An actuator drives a piston through two pivot joints, and each needs a removable pin: two a year. The force is 3,000 N in either direction, a few strokes per mission at 6 mm/s, with almost no rotation.

Both joints are 35 mm wide over their cheeks, with holes reamed to 12 mm through cheeks and eye. In the wider one the eye is 19.8 mm thick in a 20 mm slot; in the other it is 16 mm in 16.4 mm. One pin stands upright and travels with the piston over a metal floor that lies 8.5 mm below the joint, so it must not drop out or touch. Above there is free room. Fitting and removal are by hand with simple tools, while the floor is off. The space is dry, but a leak would bring in sea water, and a compass is close by.

The pin has to slide in from above and stay there, so it gets a head on top and a clip below. It is turned from stainless 316, tumbled and passivated, which suits the compass and a possible leak.

The shank is 11.95 mm, a close sliding fit in the reamed holes. Two shear planes carry 3,000 N at 13 MPa. Bending governs, and is nearly the same in both joints: 1,500 N × 8.8 mm = 13.2 N m, or 79 MPa.

The head is 16 mm across and 3 mm high. A groove of 9 mm diameter and 1.3 mm width takes a standard DIN 6799 clip of size 9. The clip must be of stainless 316 too, as the usual spring steel is magnetic and would rust after a leak. The groove starts 35.2 mm under the head, which with a clip 1.1 mm thick gives 0.4 mm of end play and keeps the thin section out of the shear planes. The end stands only 5.2 mm below the joint, 3.3 mm clear of the floor, and has a 0.7 mm chamfer to find the holes.

CAD program (CadQuery, mm):

```python
"""Clevis pin."""

import cadquery as cq

PIN_D = 12
PIN_GRIP = 35

PIN_GROOVE, PIN_GROOVE_Z, PIN_R = (9, 1.3), -PIN_GRIP - 0.2, (PIN_D - 0.05) / 2  # DIN 6799 size 9
PIN_PROFILE = [(PIN_R - 0.7, PIN_GROOVE_Z - 5), (PIN_R, PIN_GROOVE_Z - 4.3), (PIN_R, 0), (8, 0), (8, 3)]

pin = (
    cq.Workplane("XZ")
    .polyline([(0, PIN_PROFILE[0][1]), *PIN_PROFILE, (0, PIN_PROFILE[-1][1])])
    .close()
    .revolve(360, (0, 0), (0, 1))
)

root, (top, bottom) = PIN_GROOVE[0] / 2, (PIN_GROOVE_Z, PIN_GROOVE_Z - PIN_GROOVE[1])
groove = (
    cq.Workplane("XY", origin=(0, 0, bottom))
    .circle(PIN_D)
    .circle(root)
    .extrude(top - bottom)
)

result = pin.cut(groove)
```
